The nozzle of a toy water gun stands out in front, where it meets walls and floors. Three equal guards, 120° apart round it, should take the knocks first. The datum is the nozzle's axis and the flat mounting face square to it; distances run forward from that face.

- Mounting face: a pad 5 mm wide, from radius 8 to 14 mm, with a round hole 2.4 mm across and 4.5 mm deep at radius 11.6 mm.
- Keep clear of a hub 18.5 mm across up to 3.5 mm, rings 13 mm across up to 14.5 mm, the nozzle's head 9.6 mm across up to 16.3 mm, and its tip 7.2 mm across up to 18 mm.
- Leave the jet free.
- A child fits it once, by hand, without tools or glue.
- It is used wet and outdoors.
- 180,000 are needed a year.

To meet a wall before the nozzle does, the guard must pass the tip at 18 mm. It reaches 19.7 mm, which leaves 1.7 mm in hand.

It is injection-moulded in ABS, which is tough enough for knocks. The body is hollow and open toward the axis, with side walls of about 1.6 mm, so it cools evenly and shows no opening from outside. A narrow rib runs along its back.

A 4 mm peg fixes it. The peg is 2.3 mm thick and has four small ribs that measure 2.6 mm across. They crush in the 2.4 mm hole, so a push by hand holds it. The peg lies in the mould's parting plane and needs no slide.

One peg alone would let the guard spin. Its underside starts at radius 9.5 mm, just off the hub's 9.25 mm, and the hub limits how far it can turn.

The part in build123d (millimetres):

```python
"""Guard for the nozzle. Built with x forward along the nozzle's axis and z outward from it; the mounting face lies at x = 27.5."""

import math
from build123d import *
from build123d import draft as draft_faces

WALL = 1.6
DRAFT, LEAST_DRAFT, PIN_DRAFT = 1.0, 0.7, 0.55
SLIP = 0.1
CRUSH = 0.2
PEG_D = 2.4
CRUSH_RIB = 0.4
REACH = 120  # length of cutters that run out of a piece
JAW_SEAT = 27.5
JAW_PEG_R = 11.6
TOP, SIDE, FRONT = Plane.XY, Plane.YZ, Plane.XZ  # heights on FRONT run toward -y


def bearing(a, b):
    return math.degrees(math.atan2(b[1] - a[1], b[0] - a[0]))


def box(u0, u1, v0, v1, r=0):
    return [(u0, v0, r), (u1, v0, r), (u1, v1, r), (u0, v1, r)]


def square(at, width, r=0):
    return box(at[0] - width / 2, at[0] + width / 2, at[1] - width / 2, at[1] + width / 2, r)


def beside(before, at, after, by):
    """The mitre point at a corner of a line that runs `by` to the left."""
    a, b = math.radians(bearing(before or at, at if before else after)), math.radians(bearing(at if after else before, after or at))
    k = by / (1 + math.cos(a - b))
    return at[0] - k * (math.sin(a) + math.sin(b)), at[1] + k * (math.cos(a) + math.cos(b))


def inset(points, by):
    corners = list(zip(points[-1:] + points[:-1], points, points[1:] + points[:1]))
    way = math.copysign(1, sum(a[0] * b[1] - a[1] * b[0] for a, b, _ in corners))
    bulge = lambda a, b, c: math.copysign(1, way * math.sin(math.radians(bearing(b, c) - bearing(a, b))))
    return [(*beside(a, b, c, by * way), max(b[2] - by * bulge(a, b, c), 0) if b[2:] and b[2] else 0) for a, b, c in corners]


def sketch(points, on=TOP, level=0):
    """A face through corners (u, v) or (u, v, radius)."""
    at, runs = [on.from_local_coords((p[0], p[1], level)) for p in points], []
    for k, p in enumerate(points):
        r, back, ahead = p[2] if p[2:] else 0, (at[k - 1] - at[k]).normalized(), (at[(k + 1) % len(at)] - at[k]).normalized()
        half = math.radians(back.get_angle(ahead)) / 2
        runs.append([at[k] + back * (r / math.tan(half)), at[k] + (back + ahead).normalized() * (r / math.sin(half) - r),
                at[k] + ahead * (r / math.tan(half))] if r else [at[k]])
    edges = []
    for run, following in zip(runs, runs[1:] + runs[:1]):
        edges += [Edge.make_three_point_arc(*run)] if run[1:] else []
        edges += [Edge.make_line(run[-1], following[0])] if (run[-1] - following[0]).length > 1e-6 else []
    return Face(Wire(edges))


def prism(points, start, end, on=TOP, draft=DRAFT, edge=0):
    """The outline at height start, extruded to end and narrowing by the draft; edge rounds that end."""
    way = on.z_dir * math.copysign(1, end - start)
    with BuildPart() as feature:
        extrude(sketch(points, on, start), abs(end - start), dir=way, clean=False)
        if draft:
            draft_faces([f for f in feature.faces() if abs(f.normal_at().dot(way)) < 0.5], Plane(on.origin + on.z_dir * start, z_dir=way), draft)
        if edge:
            fillet(feature.faces().sort_by(Axis(on.origin, way))[-1].edges(), edge)
    return feature.solid()


def bar(points, start=-REACH, end=REACH, on=SIDE):
    return prism(points, start, end, on, 0)


def post(at, d, start, end, on=TOP, draft=DRAFT):
    """A round boss or hole, d across at start and narrowing toward end."""
    plane = Plane(on.from_local_coords((*at, start)), x_dir=on.x_dir + on.y_dir * 0.3, z_dir=on.z_dir * math.copysign(1, end - start))
    length = abs(end - start)
    return Solid.make_cone(d / 2, d / 2 - length * math.tan(math.radians(draft)), length, plane) if draft else Solid.make_cylinder(d / 2, length,
        plane)


def turned(profile, on=TOP, at=(0, 0), half=False):
    """The profile (radius, height) revolved about the plane's normal; a cone that runs into the axis ends in a small flat."""
    origin, spoke = on.from_local_coords(at), on.x_dir if half else (on.x_dir * 0.3 - on.y_dir).normalized()
    flat = lambda end, near: [(0.7, end[1])] * (not end[0] and end[1] != near[1])
    profile = [profile[0], *flat(*profile[:2]), *profile[1:-1], *flat(*profile[:-3:-1]), profile[-1]]
    with BuildPart() as feature:
        revolve(sketch(profile, Plane(origin, x_dir=spoke, z_dir=spoke.cross(on.z_dir))), Axis(origin, on.z_dir), 180 if half else 360, clean=False)
    return feature.solid()


def one(shape):
    return Compound([s for part in (shape if isinstance(shape, list) else [shape]) for s in part.solids()])


def less(solid, *others):
    return one(solid.cut(*others))


def common(solid, other):
    return one(solid.intersect(other))


def fused(first, *others):
    return one(first.fuse(*others))


def roofed(solid, facets, drop=0, on=TOP):
    """What lies under flat facets (u, v, height, rise along u, rise along v), lowered by drop."""
    for u, v, height, du, dv in facets:
        normal = on.z_dir - on.x_dir * du - on.y_dir * dv
        solid = less(solid, bar(square((0, 0), 4 * REACH), 0, 2 * REACH, Plane(on.from_local_coords((u, v, height - drop)), z_dir=normal)))
    return solid


def pad(*solids):
    add(list(solids))


def cut(*solids):
    add(list(solids), mode=Mode.SUBTRACT)


def cross(at, d, start, end, on):
    (u, v), half = at, CRUSH_RIB / 2
    return fused(bar(box(u - d, u + d, v - half, v + half), start, end, on), bar(box(u - half, u + half, v - d, v + d), start, end, on))


def crush_ribs(at, d, start, end, on=TOP):
    """Four ribs that a hole of d squeezes flat, with a lead-in toward end."""
    crest, lead = (d + CRUSH) / 2, end - math.copysign(0.8, end - start)
    return common(turned([(0, start), (crest, start), (crest, lead), (crest - 0.3, end), (0, end)], on, at), cross(at, d, start, end, on))


def peg(at, d, start, end, on=TOP):
    """A ribbed peg for a hole of d."""
    return fused(post(at, d - SLIP, start, end, on, PIN_DRAFT), crush_ribs(at, d, start, end - math.copysign(0.2, end - start), on))


side = [(JAW_SEAT, 9.5), (JAW_SEAT, 13.6), (32.5, 16.6), (39, 16.8), (46.6, 13.6), (47.2, 8.8), (44.4, 6.4), (40.5, 7.4), (39.5, 9.4)]
plan = [(JAW_SEAT - 0.1, -2.9), (33, -3.7), (42, -3.7), (48, -2.7), (48, 2.7), (42, 3.7), (33, 3.7), (JAW_SEAT - 0.1, 2.9)]
crown = [(0, y, 15.3, 0, -math.copysign(1, y)) for y in (3.5, -3.5)]
with BuildPart() as jaw:
    pad(roofed(common(prism(plan, 5, 18, draft=LEAST_DRAFT), bar(side, on=FRONT)), crown),
        common(bar(inset(side, -0.5), on=FRONT), prism(box(31, 45.6, -0.9, 0.9), 13.4, 19)),
        peg((0, JAW_PEG_R), PEG_D, JAW_SEAT, JAW_SEAT - 4, SIDE))
    cut(common(prism(inset(plan, WALL), 4, 18), bar([(29, 3), (29, 12.4), (33, 14.6), (39, 14.8), (45, 12), (45.4, 3)], on=FRONT)))

result = jaw.part
```
